- Closes the end of a welding boom. At the front it also carries the torch slides; at the rear it only closes the tube.
- Boom: steel tube, 100 x 150 mm, 5 mm wall, 10 mm outer corner radius.
- The slides' base plate, 12 mm thick, lies flat against the front end. Four M10 x 25 countersunk screws hold it, on 70 mm across x 120 mm high, centred on the tube.
- Load: a 50 kg welding head, 184 mm in front of the end face.
- The outside must stay within the tube's outline.
- 120 a year for both ends.

After 12 mm of base plate, each screw has 13 mm left, so the end plate is 15 mm thick and threaded right through. The head makes 490 N x 0.184 m = 90 N m. Over 120 mm that is about 750 N, shared by the two upper screws, which is little for M10.

Its outline repeats the tube, 100 x 150 mm with 10 mm corners, so nothing projects. The threads lie 5 mm inside the tube's inner faces and run out into the hollow.

Both ends get the same blank. The rear doesn't need the threads, and as drawn its four M10 holes would leave the tube open there. Since holes are made only after welding, the rear plate must be left undrilled; that saves work and still takes only one blank.

S235 is cut by laser and welded on. The holes are drilled and tapped in a jig afterwards, so that the pattern sits true to the finished boom and welding heat can't spoil the threads.

CAD program (CadQuery, mm):

```python
"""Boom end plate."""

import cadquery as cq

BOOM_TUBE = (100, 150, 5)
BOOM_END_T = 15
BOOM_END_HOLES = (70, 120)

result = (
    cq.Workplane("XY")
    .box(*BOOM_TUBE[:2], BOOM_END_T, centered=(True, True, False))
    .edges("|Z")
    .fillet(2 * BOOM_TUBE[2])
    .faces(">Z")
    .workplane(origin=(0, 0, BOOM_END_T))
    .rarray(*BOOM_END_HOLES, 2, 2)
    .hole(10)
)
```
